As the rear half of a thermal camera's housing, this piece turns from 15° up to 90° down inside a yoke with arms at x = 23.7 and -28, a bridge at y = 23 with 7 mm damper flanges out to y = 22 at x = ±17.5, z = -1 and 23, the upper two under pin heads out to y = 21.2, and a hood reaching forward to y = 18, z = 32.8 (from the tilt axis: x left, y aft, z up). It holds a warm 21 mm square core, its back at y = 10.7 with a 9 x 4 mm plug in the middle, by M2 screws on a 15 mm square, and a video board at y = 4.5 by screws at x = ±5.5, z = 27; a lid closes it at y = -7, with bosses ending at y = 0 at x, z = (±15.5, -11) and (±14.5, 21). On the left an 8 mm spigot, 0.8 mm long, and an M3 screw clamp it to a bearing at x = 24.8; on the right a servo arm 1.8 mm thick seats at x = -22.6, the 3.8 mm head of its centre screw standing 2 mm into the shell on the tilt axis, with screws at z = 10.5 and 15 and 0.22 N m at stall, and a stop pin at z = 23; 1,000 a year, outdoors.

Bevels on the rear edges make the swing possible. A square lower corner at y = 12, z = -20.5 would swing at 23.8 mm and hit the bridge at 23; a 6 mm bevel brings it to 21.4, which also passes the lower damper flanges at 22 with 0.6 mm to spare. A 9 mm bevel on the upper edge clears the hood when the camera looks up.

I mould the shell in ASA, for sunlight, with 1.3 mm walls. The core screws flat against the back wall, and six slots in the upper bevel let its heat out.

On the left a hub meets the bearing's inner ring. Its recess is 0.9 mm deep, so the spigot never bottoms, and a ridge inside gives the M3 insert material to grip. On the right a pocket 0.12 mm larger all round locates the servo arm, and two screws clamp it to a second ridge. The lid's screws sit in wells reached from behind, which leaves the camera's face clean. Side features need slides.

The model, in build123d:

```python
"""Camera shell."""

import math
from build123d import *

DRAFT, FINE_DRAFT = 1, 0.6
INSERT_HOLE = 4
PILOT = 1.7
TAPPING_HOLE = 2.4
WELL = (6.8, 4.6)                       # outside and bore of a well for a tapping screw's head
CAMERA = [(-20.2, -18, 2.5), (20.2, -18, 2.5), (20.2, 27, 2.5), (14, 38.5, 2.5), (-14, 38.5, 2.5), (-20.2, 27, 2.5)]     # x, z, r
CAMERA_SEAM = -7
CAMERA_BACK = 12
CAMERA_WALL = 1.3
NAPE = 9
HEEL = 6
RIM_BEVEL = 0.7
CAMERA_ROOT, BOSS_ROOT = 0.65, 0.5      # radii inside shell and lid: between walls, and at the roots of bosses
CAMERA_SCREWS = [(-15.5, -11), (15.5, -11), (-14.5, 21), (14.5, 21)]
CORE_PITCH = 15
VIDEO_SCREWS, VIDEO_Y = [(-5.5, 27), (5.5, 27)], 4.5
BEARING = (8, 16, 5)                    # 688-2RS; its outer face lies open to the weather
BEARING_X = 24.8
BUSH_SPIGOT = 0.8
HORN = [(0, 0, 3.5), (15, 0, 2.3)]
HORN_X = -22.6
HORN_ANGLE, HORN_SCREWS, HORN_PLAY = 90, (10.5, 15), 0.12           # its pocket pilots it, and two screws clamp it to the shell
STOP_RADIUS = 23
STOP_ANGLE = 90
STOP_BOSS_X = -26.2
LOW = (Align.CENTER, Align.CENTER, Align.MIN)
sin, cos, tan = (lambda a, f=f: f(math.radians(a)) for f in (math.sin, math.cos, math.tan))


def across(y):
    """The plane at y with x across and z up; its normal points forward."""
    return Plane.XZ.offset(-y)


def side(x):
    """The plane at x with y along and z up; its normal points to the aircraft's left."""
    return Plane.YZ.offset(x)


def polar(radius, angle):
    return radius * cos(angle), radius * sin(angle)


def belt(circles, inset=0.0):
    """The outline drawn tight round circles (x, y, r), which are listed anticlockwise."""
    rims = [(Vector(x, y), r - inset) for x, y, r in circles]
    pairs = list(zip(rims, rims[1:] + rims[:1]))
    normals = [math.degrees(math.atan2((b - a).Y, (b - a).X) - math.acos((ra - rb) / (b - a).length)) for (a, ra), (b, rb) in pairs]
    with BuildSketch() as outline:
        with BuildLine():
            for k, ((a, ra), (b, rb)) in enumerate(pairs):
                CenterArc(a, ra, normals[k - 1], (normals[k] - normals[k - 1]) % 360)
                Line(a + polar(ra, normals[k]), b + polar(rb, normals[k]))
        make_face()
    return outline.face()


def cup(circles, plane, depth, edge, inset=0.0, way=1):
    """A drafted block on a plane, its far edge rounded; with an inset, the room inside it."""
    normal = plane.z_dir * way
    face = plane * belt(circles, inset)
    with BuildPart() as block:
        extrude(face if way > 0 else -face, amount=depth - inset, taper=DRAFT)
        if edge > inset:
            fillet(block.faces().sort_by(Axis(plane.origin, normal))[-1].edges(), edge - inset)
    return block.part


def post(plane, spots, diameter, length, draft=FINE_DRAFT):
    """Round posts that stand on a plane at the given spots; a negative length goes the other way, a negative draft widens."""
    far = diameter / 2 - abs(length) * tan(draft)
    with BuildPart() as posts:
        with Locations(plane):
            with Locations(*spots):
                turn = (0, 0, 0) if length > 0 else (180, 0, 0)
                if draft:
                    Cone(diameter / 2, far, abs(length), rotation=turn, align=LOW)
                else:
                    Cylinder(diameter / 2, abs(length), rotation=turn, align=LOW)
    return posts.part


def prism(points, plane, reach):
    """A polygon drawn on a plane, run out to both sides of it."""
    with BuildPart() as block:
        with BuildSketch(plane):
            with BuildLine():
                Polyline(*points, close=True)
            make_face()
        extrude(amount=reach, both=True)
    return block.part


def inside_corners(part):
    """The sharp edges at which two faces of a piece form a hollow."""
    faces = {}
    for face in part.faces():
        for edge in face.edges():
            faces.setdefault(edge, []).append(face)
    steps = {edge: pair[0].normal_at(edge @ 0.5) - pair[-1].normal_at(edge @ 0.5) for edge, pair in faces.items()}
    return [edge for edge, step in steps.items() if step.length > 0.5 and part.is_inside(edge @ 0.5 + step * 0.02)]


CORE_SPOTS = [(i * CORE_PITCH / 2, j * CORE_PITCH / 2) for j in (-1, 1) for i in (-1, 1)]
HORN_SPOTS = [polar(r, HORN_ANGLE) for r in HORN_SCREWS]


def bevel(y, z, run, rise, inset):
    """All that lies beyond a bevel across the camera's corner at y, z; run and rise go from the corner into the housing."""
    a, b = Vector(y + run, z), Vector(y, z + rise)
    way = (b - a).normalized()
    out = Vector(-rise * math.copysign(1, run * rise), -run * math.copysign(1, run * rise)).normalized()
    a, b = a - out * inset - way * 6, b - out * inset + way * 6
    return prism([a, b, b + out * 15, a + out * 15], Plane.YZ, 40)


CAMERA_TOP, CAMERA_BOTTOM = CAMERA[3][1] + CAMERA[3][2], CAMERA[0][1] - CAMERA[0][2]
CAMERA_SIDE = CAMERA[1][0] + CAMERA[1][2]
STOP_SPOT = polar(STOP_RADIUS, STOP_ANGLE)
WELL_Y = 0                              # floor of the screw wells, where the lid's bosses seat


def shell_body(inset=0.0):
    with BuildPart() as body:
        add(cup(CAMERA, across(CAMERA_SEAM), CAMERA_BACK - CAMERA_SEAM, 0, inset, -1))
        if not inset:
            chamfer(body.faces().sort_by(Axis.Y)[0].edges(), RIM_BEVEL)
        add(bevel(CAMERA_BACK, CAMERA_TOP, -NAPE, -NAPE, inset), mode=Mode.SUBTRACT)
        add(bevel(CAMERA_BACK, CAMERA_BOTTOM, -HEEL, HEEL, inset), mode=Mode.SUBTRACT)
        if inset:
            fillet([e for e in body.edges() if e.bounding_box().min.Y > 0], CAMERA_ROOT + CAMERA_WALL - inset)
    return body.part


def horn_outline(grow=0.0):
    return Rot(0, 0, HORN_ANGLE) * belt(HORN, -grow)


NAPE_VENTS = (6, 3.6, 1.6)              # count, pitch, width
HORN_RIDGE = 3.2

wall_x, back = CAMERA_SIDE, CAMERA_BACK - CAMERA_WALL
with BuildPart() as shell:
    add(shell_body())
    add(post(side(wall_x - 1), [(0, 0)], 10.4, BEARING_X - wall_x + 1))                  # hub for the pivot bush
    extrude(-(side(1 - wall_x) * horn_outline(1.4)), amount=3, taper=DRAFT)             # rim round the servo horn
    add(post(side(1 - wall_x), [STOP_SPOT], 5.5, STOP_BOSS_X + wall_x - 1))
    add(shell_body(CAMERA_WALL), mode=Mode.SUBTRACT)
    with BuildSketch(across(back + 0.3)):                                                 # ridge for the brass insert
        with Locations((wall_x - 2.4, 0)):
            Rectangle(2.8, 7.5)
    extrude(amount=back + 4, taper=FINE_DRAFT)
    with BuildSketch(across(back + 0.3)):                                                 # ridge for the horn's screws
        with Locations((1 - wall_x, HORN_SCREWS[0] - 2.2)):
            Rectangle(HORN_RIDGE, HORN_SCREWS[1] - HORN_SCREWS[0] + 4.4, align=(Align.MIN, Align.MIN))
    extrude(amount=back + 3, taper=FINE_DRAFT)
    add(post(across(WELL_Y), CAMERA_SCREWS, WELL[0], WELL_Y - back - 0.3, -FINE_DRAFT))
    add(post(across(back + 0.3), VIDEO_SCREWS, 4.4, back + 0.3 - VIDEO_Y))
    fillet([e for e in inside_corners(shell.part) if abs((e @ 0.5).X) < wall_x - 1], BOSS_ROOT)      # roots of ridges, wells and bosses
    add(post(across(WELL_Y + 1.3), CAMERA_SCREWS, WELL[1], -15, -FINE_DRAFT), mode=Mode.SUBTRACT)
    add(post(across(WELL_Y), CAMERA_SCREWS, TAPPING_HOLE, -2, 0), mode=Mode.SUBTRACT)
    add(post(across(VIDEO_Y), VIDEO_SCREWS, PILOT, VIDEO_Y - back + 0.2, 0), mode=Mode.SUBTRACT)
    add(post(across(back - 1), CORE_SPOTS, 2.2, -4, 0), mode=Mode.SUBTRACT)
    with BuildSketch(across(back - 0.1)):                                                 # window for the core's plug
        RectangleRounded(10, 5, 1)
    extrude(amount=-3, mode=Mode.SUBTRACT)
    with BuildSketch(across(2)):
        with Locations((0, CAMERA_TOP - NAPE / 2 - 1)):
            with GridLocations(NAPE_VENTS[1], 0, NAPE_VENTS[0], 1):
                Rectangle(NAPE_VENTS[2], 3.5)
    extrude(amount=-12, taper=-FINE_DRAFT, mode=Mode.SUBTRACT)
    add(post(side(BEARING_X), [(0, 0)], BEARING[0] + 0.15, -BUSH_SPIGOT - 0.1, 0), mode=Mode.SUBTRACT)
    add(post(side(BEARING_X), [(0, 0)], INSERT_HOLE, -8, 0), mode=Mode.SUBTRACT)
    extrude(side(HORN_X) * horn_outline(HORN_PLAY), amount=-4, mode=Mode.SUBTRACT)
    add(post(side(HORN_X), [(0, 0)], WELL[1], 3, 0), mode=Mode.SUBTRACT)
    add(post(side(HORN_X), HORN_SPOTS, PILOT, HORN_RIDGE + 1.2, 0), mode=Mode.SUBTRACT)
    add(post(side(STOP_BOSS_X), [STOP_SPOT], PILOT, 6, 0), mode=Mode.SUBTRACT)

result = shell.part
```
